This shaft carries everything that turns in a small servomotor with brake and encoder. Stations run backward from the front bearing's front face.

- -35.5 to -23.5: helical pinion, bore 12 mm, key 4 x 4 x 10, circlip in front.
- -11.5 to -4.5: lip seal for 16 mm.
- 0 to 10: ball bearing, bore 17 mm, put on from the front.
- 40 to 118: glued magnets, 29 mm inside; the shaft closes their magnetic circuit.
- 127 to 145: brake hub, bore 18 mm, key 6 x 6 x 16, put on from behind against a 0.5 mm shim, 25 mm across.
- 173 to 183: ball bearing, bore 12 mm, put on from behind, circlip behind it.
- 188 to 202: encoder, bore 8 mm, held by an M3 screw in the shaft's end.
- Peak torque 4.3 N m; the pinion's teeth push with 376 N across the axis. 4,500 rpm.
- 3,000 a year.

The magnets need solid iron behind them, so shaft and core are one piece of C45. A bright bar of 29 mm stays as it is under the magnets, 80 mm long, and both ends are turned down from it.

Each part goes on from its nearer end, so the steps fall away from the core. Forward they are 22, 17, 16 and 12 mm; backward 24, 18, 17.5, 12 and 8 mm. The front bearing stops at the 22 mm step, the brake's shim at the 24 mm one and the rear bearing at the 17.5 mm one.

The pinion is overhung. Its 376 N act 29 mm in front of the bearing seat and bend the 16 mm section with 10.9 N m, or 27 MPa. Plain C45 is ample.

The brake's seat is 0.04 mm over its hub's bore, so the hub can't work loose as the motor reverses. The seal's track is hardened, the seats are ground, and two grooves take the circlips. The rear end has an M3 thread 9 mm deep. Grinding between centres needs a centre hole at each end. The front end has a plain one. At the rear, a square-mouthed M3 hole would give the grinder's centre only a sharp edge to bear on, so the hole has a 60 degree countersink, 5.3 mm across at its mouth. That takes the first 2 mm of the thread; the encoder's screw reaches 7 mm in and still holds in 5 mm, which is ample for M3 in steel.

CAD program (OpenSCAD, mm):

```openscad
/*
Rotor shaft.

Its z runs backward from the shaft's front end, 38.1 in front of the front bearing's front face.
A size that ends in _X is a station along the whole drive, where that face lies at 166.
*/

$fn = 96;
eps = 0.01;

PINION_PRESS = 0.01;
PRESS = 0.04;
K6 = 0.01;  // a bearing's seat over its bore
SLIP = 0.03;  // a turned or ground spigot under its register
LEAD = 0.5;  // lead-in chamfer
PITCH = [[3, 0.5], [4, 0.7], [6, 1], [10, 1.5]];
DRILL_POINT = 140;
CENTRE_HOLE = 3;  // deep
ROTOR_FRONT_BEARING_BORE = 17;
ROTOR_FRONT_BEARING_WIDTH = 10;
ROTOR_REAR_BEARING_BORE = 12;
ROTOR_REAR_BEARING_WIDTH = 10;
CLIP_12_D = 12;
CLIP_12_GROOVE = 11.5;
CLIP_12_SLOT = 1.1;
// keys: width, height, length, depth in the shaft
BRAKE_KEY = [6, 6, 16, 3.5];
KEY_4 = [4, 4, 10, 2.5];
SHIM = 0.5;

// the pinion is 1 wider than its wheel
FIRST_WHEEL_X = 131;
FIRST_WHEEL_WIDTH = 11;
MOTOR_PINION_X = FIRST_WHEEL_X - 0.5;
MOTOR_PINION_WIDTH = FIRST_WHEEL_WIDTH + 1;
PINION_SEAT_D = 12;
STACK_X = 206;
LAMINATION = 0.5;
LAMINATIONS = 156;
STACK_L = LAMINATION * LAMINATIONS;
CORE_D = 29;
ROTOR_TRACK_D = 16;
ROTOR_FRONT_X = 166;
ROTOR_REAR_X = 339;
BRAKE_BORE = 18;
BRAKE_HUB_X = 293;
CLAMP_X = ROTOR_REAR_X + ROTOR_REAR_BEARING_WIDTH;
ENCODER_BORE = 8;
STUB_END_X = 368;

ROTOR_START_X = MOTOR_PINION_X - 2.6;
PINION_GROOVE_X = MOTOR_PINION_X - CLIP_12_SLOT;
PINION_KEY_X = MOTOR_PINION_X + MOTOR_PINION_WIDTH / 2;
BRAKE_KEY_X = BRAKE_HUB_X + BRAKE_KEY[2] / 2 + 1;
STUB_THREAD = 9;
BRAKE_HUB_L = 18;
ROTOR_ABUTMENT_D = 17.5;
STUB_SINK_D = 5.3;  // the M3 hole's 60 degree countersink, the rear centre for grinding
ROTOR_STEPS = [
    [PINION_SEAT_D + PINION_PRESS, MOTOR_PINION_X + MOTOR_PINION_WIDTH],
    [ROTOR_TRACK_D, ROTOR_FRONT_X - 0.5],
    [ROTOR_FRONT_BEARING_BORE + K6, ROTOR_FRONT_X + ROTOR_FRONT_BEARING_WIDTH],
    [22, STACK_X - 1],
    [CORE_D, STACK_X + STACK_L + 1],
    [24, BRAKE_HUB_X - SHIM],
    [BRAKE_BORE + PRESS, BRAKE_HUB_X + BRAKE_HUB_L],
    [ROTOR_ABUTMENT_D, ROTOR_REAR_X],
    [ROTOR_REAR_BEARING_BORE + K6, CLAMP_X + 2.5],
    [ENCODER_BORE - SLIP, STUB_END_X]
];

function rise(length, angle) = length * tan(angle);

// The lead-in on a step's edge beside a step of diameter other; a step under 1 is all lead-in.
function lead_in(d, other) = d - other >= 2 ? LEAD : max((d - other) / 2, 0);

// [radius, z] along a shaft of steps [diameter, end station], with a lead-in on each edge that stands out.
function stepped(start, steps) =
    let (
        n = len(steps),
        points = [
            for (i = [0 : n - 1])
                let (
                    d = steps[i][0],
                    z0 = i == 0 ? 0 : steps[i - 1][1] - start,
                    z1 = steps[i][1] - start,
                    first = i == 0 ? LEAD : lead_in(d, steps[i - 1][0]),
                    last = i == n - 1 ? LEAD : lead_in(d, steps[i + 1][0])
                )
                each [
                    [d / 2 - first, z0], [d / 2, z0 + first],
                    [d / 2, z1 - last], [d / 2 - last, z1]
                ]
        ]
    )
    [for (i = [0 : len(points) - 1]) if (i == 0 || norm(points[i] - points[i - 1]) > 1e-6) points[i]];

// A stepped shaft with a 60 degree centre hole in its front end.
module round_body(start, steps) {
    end = steps[len(steps) - 1][1] - start;
    rotate_extrude()
        polygon(concat(
            stepped(start, steps),
            [[0, end], [0, CENTRE_HOLE], [rise(CENTRE_HOLE, 30), 0]]
        ));
}

function drill_depth(d, depth) = depth + 2 * lookup(d, PITCH);

// A blind tapped hole, down from z = 0, with the drill's run-out and point.
module tapped(d, depth) {
    core = (d - lookup(d, PITCH)) / 2;
    floor_z = -drill_depth(d, depth);
    rotate_extrude()
        polygon([
            [0, eps], [d / 2, eps], [d / 2, -depth], [core, -depth],
            [core, floor_z], [0, floor_z - rise(core, 90 - DRILL_POINT / 2)]
        ]);
}

// A 60 degree countersink, down from z = 0.
module countersink(d) {
    depth = rise(d / 2, 60);
    translate([0, 0, -depth])
        cylinder(h = depth + eps, r1 = 0, r2 = d / 2 * (depth + eps) / depth);
}

module groove(d, outer, z, width) {
    translate([0, 0, z])
        difference() {
            cylinder(h = width, d = outer);
            translate([0, 0, -eps])
                cylinder(h = width + 2 * eps, d = d);
        }
}

// The closed keyway in a shaft, on its +X side.
module keyseat(key, shaft_d, z) {
    width = key[0];
    height = key[1];
    length = key[2];
    shaft_depth = key[3];
    translate([shaft_d / 2 - shaft_depth, 0, z])
        rotate([0, 90, 0])
            linear_extrude(height = height)
                hull()
                    for (side = [-1, 1])
                        translate([side * (length - width) / 2, 0])
                            circle(d = width);
}

difference() {
    round_body(ROTOR_START_X, ROTOR_STEPS);
    keyseat(KEY_4, PINION_SEAT_D, PINION_KEY_X - ROTOR_START_X);
    keyseat(BRAKE_KEY, BRAKE_BORE, BRAKE_KEY_X - ROTOR_START_X);
    for (x = [PINION_GROOVE_X, CLAMP_X])
        groove(CLIP_12_GROOVE, CLIP_12_D + 1, x - ROTOR_START_X, CLIP_12_SLOT);
    translate([0, 0, STUB_END_X - ROTOR_START_X]) {
        tapped(3, STUB_THREAD);
        countersink(STUB_SINK_D);
    }
}
```
